- Wear plate under an aluminium gasket guide. Profile bars pass below, and a bar's sawn end may rub along it.
- It also closes, from below, the slot in which a cutting blade runs.
- Datum: the guide's upstream edge. The guide's underside is flat and 28 mm wide.
- The blade's slot lies from 45.9 to 48.1 mm. From 53 mm on, the underside must stay open, because the gasket comes out there.
- There are 2.5 mm between the guide's underside and the passing bar; some of that must remain as clearance.
- Nothing may stand below the plate.
- Light rubbing at up to 0.7 m/s; the plate should be replaceable.
- 150 a year.

Sawn aluminium and steel-reinforced plastic would soon score the soft guide, so a steel plate takes the rub and can be changed.

Thickness is pinned from both sides. A countersunk M3 head is 1.86 mm high and must sink fully, and only 2.5 mm are free. A 2 mm plate hides the head and leaves 0.5 mm over the bar.

The plate covers the guide's full 28 mm width and ends at 53 mm, just where the gasket needs its opening; that carries it 4.9 mm past the blade's slot. Two screw holes lie on the centre line at 6 and 38 mm, clear of the slot.

With a square upstream edge, a bar whose front end stands more than 0.5 mm high would butt against the plate instead of sliding under. The lower upstream edge therefore has a bevel of 1.5 mm at 45°: it takes in ends up to 2 mm high and stays 1.1 mm clear of the first countersink.

S235 is laser cut with 1 mm corners, then bevelled and countersunk. I blacken it, since paint would rub off and use up the clearance.

CAD program (CadQuery, mm):

```python
"""Inlet sole. Takes the rub of a bar's end, and shuts the blade's slot from below.

Drawn upside down: z = 0 lies against the guide, and the countersunk face at z = 2 looks down at the bar. x runs downstream from the guide's upstream edge.
"""

import cadquery as cq

INLET_T = 20
INLET_COVER_T = 8
SOLE = (53, INLET_T + INLET_COVER_T, 2)
SOLE_SCREWS = (6, 38)
SOLE_BEVEL = 1.5  # leads in a bar's end that stands high
CLEARANCE = {3: 3.4, 4: 4.5, 5: 5.5, 6: 6.6, 8: 9, 10: 11}  # ISO 273
HEADS = {  # diameter or width across flats, height, key
    "ISO4762": {4: (7, 4, 3), 5: (8.5, 5, 4), 6: (10, 6, 5), 8: (13, 8, 6)},
    "ISO7380": {4: (7.6, 2.2, 2.5), 5: (9.5, 2.75, 3), 6: (10.5, 3.3, 4), 8: (14, 4.4, 5)},
    "ISO10642": {3: (6.72, 1.86, 2), 4: (8.96, 2.48, 2.5), 5: (11.2, 3.1, 3)},
    "ISO4017": {6: (10, 4, 0), 8: (13, 5.3, 0)},
    "ISO4026": {4: (4, 0, 2), 5: (5, 0, 2.5), 6: (6, 0, 3)},
}

bevel = (
    cq.Workplane("XZ")
    .polyline([(0, SOLE[2] - SOLE_BEVEL), (SOLE_BEVEL, SOLE[2]), (0, SOLE[2])])
    .close()
    .extrude(SOLE[1], both=True)
)

sole = (
    cq.Workplane("XY")
    .box(*SOLE, centered=(False, True, False))
    .edges("|Z")
    .fillet(1)
    .cut(bevel)
    .faces(">Z")
    .workplane(origin=(0, 0, SOLE[2]))
    .pushPoints([(x, 0) for x in SOLE_SCREWS])
    .cskHole(CLEARANCE[3], HEADS["ISO10642"][3][0], 90)
)

result = sole
```
